Job: the aftmost bulkhead of a drone's fuselage, which holds the back of the rear wing's carry-through. 60 a year.

With z from the ground and y from the centreline, the shells' inside goes from the belly (z 185, ±107) out to the chine (z 197, ±132), then in to ±62 under the deck at z 367. A 1 mm rail lies on the belly, and seam tape covers 10 mm either side of the chine.

The carry-through is glued to the front face in two patches, y 88 to 118 and z 200 to 236, one a side. In a 3.8 g pull-out they bring 200 N upwards together.

The belly panel below is removable. Its two upright strips, 1.5 thick and 11 high, run fore and aft under the bulkhead at ±62. One cable passes aft at about z 320.

The wing's load enters low down at both sides, so that is where the wood stays. The frame is 4 mm plywood, laser-cut, glued round its edge and varnished elsewhere.

Below z 230 it is solid. Each patch then has at least 30 × 30 mm of glue, and 100 N on 900 mm² is 0.11 MPa.

Above that one window opens, 208 mm wide at the bottom and about 106 mm at the top, following the sides with a rim of about 15 mm. The cable passes through it.

Two notches in the lower edge, 5.5 mm wide and 11.5 mm high, let the panel's strips pass with 2 mm to spare on each side. The outline cuts off the chine to clear the seam tape.

The part in FreeCAD (millimetres):

```python
"""The aftmost bulkhead, drawn flat: the solid's x is y from the centreline, its y is z from the ground, and its z runs aft from the front face.
In the tables and functions x is the place along the fuselage, aft of the nose."""

import math
import FreeCAD as App
import Part
from FreeCAD import Vector

LEFT = -1
RIGHT = 1
BOND = 0.1  # bond line on every glued face
LENGTH = 1843
SHELL = 1.2
CHINE_Y, CHINE_Z, LEAN = 135, 209, 13  # the upper sides lean in from the chine
NOSE_Y, SHOULDER_X = 109, 238
CREASE = ((1256, 220), (1038, 374))  # x and z of the slanted crease, behind which the sides lean further in
TAIL_Y = (139, 28)  # half widths of the tail at HULL_LOW and HULL_HIGH
HULL_LOW, HULL_HIGH, RUN_OUT = 180, 400, 15
DECK_Z = 374
CROWN = [(0, 247.5), (45, 265), (111, 287), (177, 304), (244, 317), (310, 328), (380, 338), (460, 348), (620, 365), (780, DECK_Z)]
DECK_BREAK_X, DECK_END = 1420, (1765, 362)  # the transom falls from DECK_END to the tail edge
PARTING = [(0, 246), (SHOULDER_X, 222), (290, CHINE_Z), (520, CHINE_Z), (1413, 222), (1500, 202), (LENGTH, 193)]
CHINE_LIP = 3
SKIRT_Z = 258
SKIRT_DRAFT = 3
BELLY_Z = [(0, 242), (44, 211.5), (536, 178), (1335, 178), (LENGTH, 189)]
BELLY_Y = [(0, 105), (44, 90), (SHOULDER_X, 102), (536, 107), (LENGTH, 107)]
RAIL = 1
STIFFENER_Y = 62
STIFFENER = (11, 1.5)
TAPE_W = 10
PLY, FRAME_RIM = 4, 15
FRAME_X = [262, 415, 770, 1100, 1437, 1590]
SHELF_Z = 245
LONGERON_D, LONGERON_Y = 10, 114


def along(table, x, column=1):
    """Straight interpolation in a table of rows that start with their place."""
    a, b = next(((a, b) for a, b in zip(table, table[1:]) if x <= b[0]), table[-2:])
    return a[column] + (b[column] - a[column]) * (x - a[0]) / (b[0] - a[0])


def tan(degrees):
    return math.tan(math.radians(degrees))


def shifted(points, by):
    """An open chain of points, moved to its right by so much."""
    ways = [(Vector(*b) - Vector(*a)).normalize() for a, b in zip(points, points[1:])]
    normals = [Vector(w.y, -w.x, 0) for w in ways]
    moves = [(a + b) * (by / (1 + a.dot(b))) for a, b in zip(normals[:1] + normals, normals + normals[-1:])]
    return [(p[0] + m.x, p[1] + m.y) for p, m in zip(points, moves)]


def side_stations():
    """The edges of the upper sides: (x, y) at HULL_LOW and at HULL_HIGH."""
    heights = (HULL_LOW, HULL_HIGH)
    width = [CHINE_Y - (z - CHINE_Z) * tan(LEAN) for z in heights]
    narrower = (CHINE_Y - (PARTING[0][1] - CHINE_Z) * tan(LEAN) - NOSE_Y) * (SHOULDER_X + 2 * RUN_OUT) / SHOULDER_X
    crease = [along([(z, x) for x, z in CREASE], z) for z in heights]
    return [[(-2 * RUN_OUT, y - narrower) for y in width], [(SHOULDER_X, y) for y in width], list(zip(crease, width)), [(LENGTH + 2 * RUN_OUT, y) for y in TAIL_Y]]


def inset_stations(inset):
    return [[(x, y - inset * math.hypot(1, (low[1] - high[1]) / (HULL_HIGH - HULL_LOW))) for x, y in (low, high)] for low, high in side_stations()]


def side_y(x, z, inset=0):
    f = (z - HULL_LOW) / (HULL_HIGH - HULL_LOW)
    return along([(a[0] + (b[0] - a[0]) * f, a[1] + (b[1] - a[1]) * f) for a, b in inset_stations(inset)], x)


def deck_line(inset):
    """The top of the fuselage seen from the side, run out past nose and tail: the crown's points, then the straight ones."""
    tail = [(z, x) for x, z in (PARTING[-1], DECK_END)]
    straight = shifted([CROWN[-1], (DECK_BREAK_X, DECK_Z), DECK_END, (along(tail, HULL_LOW), HULL_LOW)], inset)
    return shifted([(-RUN_OUT, along(CROWN, -RUN_OUT)), *CROWN], inset)[:-1] + straight[:1], straight[1:]


def deck_z(x, inset=0):
    crown, straight = deck_line(inset)
    return along(crown + straight, x)


def lower_section(x, inset):
    """Half the lower hull's section as (y, z), from the keel to the top of the skirt."""
    z, rim = along(BELLY_Z, x), along(PARTING, x)
    chine = side_y(x, rim)
    points = shifted([(0, z), (along(BELLY_Y, x), z), (chine, rim - CHINE_LIP), (chine + (SKIRT_Z - rim + CHINE_LIP) * tan(SKIRT_DRAFT), SKIRT_Z)], -inset)
    return points[:3] + [(points[3][0], SKIRT_Z)]


def bilge_point(x, back):
    """(y, z) on the lower shell's glue line, so far from the chine."""
    _, edge, chine, _ = lower_section(x, SHELL + BOND)
    point = Vector(*chine) + (Vector(*edge) - Vector(*chine)).normalize() * back
    return point.x, point.y


def frame_outline(x):
    """Half a frame's outline as (y, z), from the keel to the deck. It cuts across the chine, where the seam's tape passes."""
    gap, faces = SHELL + BOND, (x, x + PLY)
    sill = max(along(BELLY_Z, f) for f in faces) + SHELL + RAIL + 2 * BOND
    top = min(deck_z(f, gap) for f in faces)
    narrow = max(faces, key=lambda f: lower_section(f, gap)[2][1])
    _, edge, chine, _ = lower_section(narrow, gap)
    side = lambda z: min(side_y(f, z, gap) for f in faces)
    rim = max(along(PARTING, f) for f in faces) + TAPE_W + 3
    return [(along([edge[::-1], chine[::-1]], sill), sill), bilge_point(narrow, TAPE_W + 3), (side(rim), rim), (side(top - 6), top - 6), (side(top) - 6, top)]


def plate(points):
    """A closed outline of (y, z) points, as thick as the plywood."""
    corners = [Vector(y, z, 0) for y, z in points]
    return Part.Face(Part.makePolygon(corners + corners[:1])).extrude(Vector(0, 0, PLY))


def rounded(solid, radius):
    """A plate with its upright edges rounded."""
    return solid.makeFillet(radius, [e for e in solid.Edges if e.BoundBox.ZLength > PLY / 2])


x = FRAME_X[5]

half = frame_outline(x)
inner = lambda z: min(along([p[::-1] for p in half[2:4]], z), along([p[::-1] for p in half[:2]], z) + 8) - FRAME_RIM
piece = plate(half + [(-y, z) for y, z in half[::-1]])

low, high = SHELF_Z - 15, half[-1][1] - FRAME_RIM
wide = min(inner(low), LONGERON_Y - LONGERON_D)
window = plate([(wide, low), (min(wide, inner(high)), high), (-min(wide, inner(high)), high), (-wide, low)])
piece = piece.cut(rounded(window, 8))

width, height = STIFFENER[1] + 4, 2 * STIFFENER[0] + 1
for side in (LEFT, RIGHT):
    notch = Part.makeBox(width, height, PLY, Vector(side * STIFFENER_Y - width / 2, half[0][1] - height / 2, 0))
    piece = piece.cut(rounded(notch, 2))

result = piece
Part.show(result)
```
